We have a wide steel tray, open to the front, that carries two sliding arms. Its section is a channel 480 mm high and 105 mm deep, with 11 mm outside radii at the two rear corners. Your part closes one end of it and keeps the section from being pulled out of shape.

Take the tray's mid-height and its front plane as datum. A thin front cover overlaps your part and is held there by one M6 screw, 210 mm above mid-height and 6 mm outside the tray's end. The screw goes in from the front and needs about 10 mm of thread.

The nearby arm tries to tilt the tray's back with 2.1 kNm. Hands reach this end during service. Quantity: 80 a year.

A flat plate is enough: 105 x 480 mm, with its two rear corners rounded to 11 mm so that it follows the tray's outside and can be welded round.

Thickness comes from the cover's screw. It enters the front edge 6 mm outside the tray, so a 12 mm plate puts the thread in the middle, with 3 mm of steel on each side. The M6 thread is 12 mm deep.

That plate is also strong and stiff enough. If it took the arm's whole 2.1 kNm alone, its 105 mm depth would see about 95 MPa, well within S235, and it would bow by about 0.25 mm over its 480 mm height.

It is cut by laser and tapped in the edge. Its edges are broken on the mill, since hands reach them, and it is powder coated with the carriage.

The model, in OpenSCAD:

```openscad
// Carriage end, laid flat: x runs to the rear from the front plane, y up from mid-height, and z through the thickness.

$fn = 96;

PITCH = 1;  // M6, ISO 261, coarse
PLATE_T = 12;  // stock plate
TRAY_H = 480;
TRAY_D = 105;
TRAY_T = 5;
TRAY_R = 6;
COVER_Z = 210;
TAP_D = 6;
TAP_DEPTH = 12;
PILOT_PITCHES = 3;  // a blind hole is drilled this much deeper than its thread
eps = 0.01;

module outline() {
    r = TRAY_R + TRAY_T;
    hull() {
        translate([0, -TRAY_H / 2])
            square([TRAY_D - r, TRAY_H]);
        for (s = [-1, 1])
            translate([TRAY_D - r, s * (TRAY_H / 2 - r)])
                circle(r);
    }
}

module blind_tap(d, depth, pitch) {
    translate([0, 0, -eps]) {
        cylinder(d = d, h = depth + eps);
        cylinder(d = d - pitch, h = depth + PILOT_PITCHES * pitch + eps);
    }
}

difference() {
    linear_extrude(PLATE_T)
        outline();
    translate([0, COVER_Z, PLATE_T / 2])
        rotate([0, 90, 0])
            blind_tap(TAP_D, TAP_DEPTH, PITCH);
}
```
